Each infrared burner is closed at the front by a part that clamps its ceramic plaques and wire guard. 4,500 a year.

Datum: the front face of the burner body's flange, on the burner's centre.
- Body flange: 198 × 169 mm, 0.8 mm thick; the part is joined to it for good.
- Two plaques side by side cover 185.4 × 132.4 mm, front face 3.7 mm above the datum once seated. Felt behind them must be squeezed from 4 to 3 mm and stay so.
- On the plaques lies a woven wire guard, 186 × 134 mm and 0.8 mm thick at its edge. Its middle bulges forward 5 mm over the glowing area, and this bulge measures 180.2 × 126.2 mm at its foot.
- The guard reaches about 850 °C and must be free to grow; this part reaches about 450 °C.
- Four M4 screws hold the burner to its panel, at ±44 mm across and ±78 mm up and down.
- Cover as little of the plaques as you can.

The part is a shallow tray with a window. At 4,500 a year a press tool pays, and one pressing holds the clamping height the same on every burner, which a hand-folded frame with four corners would not. I use 0.8 mm stainless 304, pressed, struck a second time to sharpen the bend round the top, then trimmed and pierced.

The raised rim is 4.5 mm deep inside: 3.7 mm of plaque plus 0.8 mm of guard. With its flange spot welded down, that height sets the squeeze on the felt.

The guard grows about 186 × 15e-6 × 830 = 2.3 mm across, to 188.3 × 135.7 mm, and its bulge grows 2.2 mm, to 182.4 × 127.8 mm. The frame is still cold when the guard first glows, so it must have that room from the start. Inside, the rim measures 190 × 138 mm, and the bend round its top has a 0.8 mm inside radius, so the flat behind the lip is 188.4 × 136.4 mm and takes the hot guard. A rim of 189 × 137 mm with a 1.6 mm bend would have a flat of only 185.8 × 133.8 mm, which the guard fills when cold. A window 181 mm wide would be 1.4 mm too narrow for the hot bulge; at 182.8 × 128.4 mm it clears.

Cold, the guard's edge lies 1.6 mm under the lip at the sides and 2.8 mm above and below. If it sits off centre, its bulge meets the window after 1.3 mm at the sides, before the edge can slip out. The rim leaves 1.6 mm of flat flange at each side, so the spot welds go above and below it, where the flat is 13 mm wide.

With this window the lip covers the plaques by only 1.3 mm at the sides and 2 mm above and below. The rim's corners have a 6 mm inside radius so that the sheet draws without tearing. The screw holes are 5.5 mm, to forgive small errors between burner and panel.

The model, in CadQuery:

```python
"""Burner frame. Z points forward from the back of the body's flange, so the brief's datum lies at z = 0.8."""

import cadquery as cq

THIN = 0.8
M5_CLEAR = 5.5
FLANGE, RIM, WINDOW, WINDOW_R = (198, 169), (190, 138), (182.8, 128.4), 2  # rim and window leave the guard room to grow
SEAT_DEPTH = 12
PLAQUE = (91.5, 132.4, 12.7)
PACKING_T = 3
MESH_WIRE = 0.8
PACKING_Z = THIN - SEAT_DEPTH
MESH_Z = PACKING_Z + PACKING_T + PLAQUE[2]
BURNER_HOLES = [(x, y) for x in (-44, 44) for y in (-78, 78)]


def rounded_block(length, width, radius, height):
    return cq.Workplane("XY").rect(length, width).extrude(height).edges("|Z").fillet(radius)


def frame_form(grow):
    """The solid behind the frame, with room for the plaques and the guard's edge; grown by one thickness, it takes in the frame too."""
    top = THIN + grow
    length, width = RIM[0] + 2 * grow, RIM[1] + 2 * grow
    rim_foot = cq.selectors.BoxSelector(
        (-length / 2 - 1, -width / 2 - 1, top - 0.1),
        (length / 2 + 1, width / 2 + 1, top + 0.1),
    )
    return (
        cq.Workplane("XY", origin=(0, 0, top - 20))
        .rect(FLANGE[0] + 40, FLANGE[1] + 40)
        .extrude(20)
        .union(rounded_block(length, width, 6 + grow, MESH_Z + MESH_WIRE + grow))
        .edges(rim_foot)
        .fillet(2.4 - grow)
        .faces(">Z")
        .edges()
        .fillet(THIN + grow)  # a tight bend, to keep the lip flat over the hot guard's edge
    )


frame = (
    frame_form(THIN)
    .cut(frame_form(0))
    .intersect(cq.Workplane("XY").box(*FLANGE, 20))
    .cut(rounded_block(*WINDOW, WINDOW_R, 10))
    .cut(cq.Workplane("XY").pushPoints(BURNER_HOLES).circle(M5_CLEAR / 2).extrude(4))
)

result = frame
```
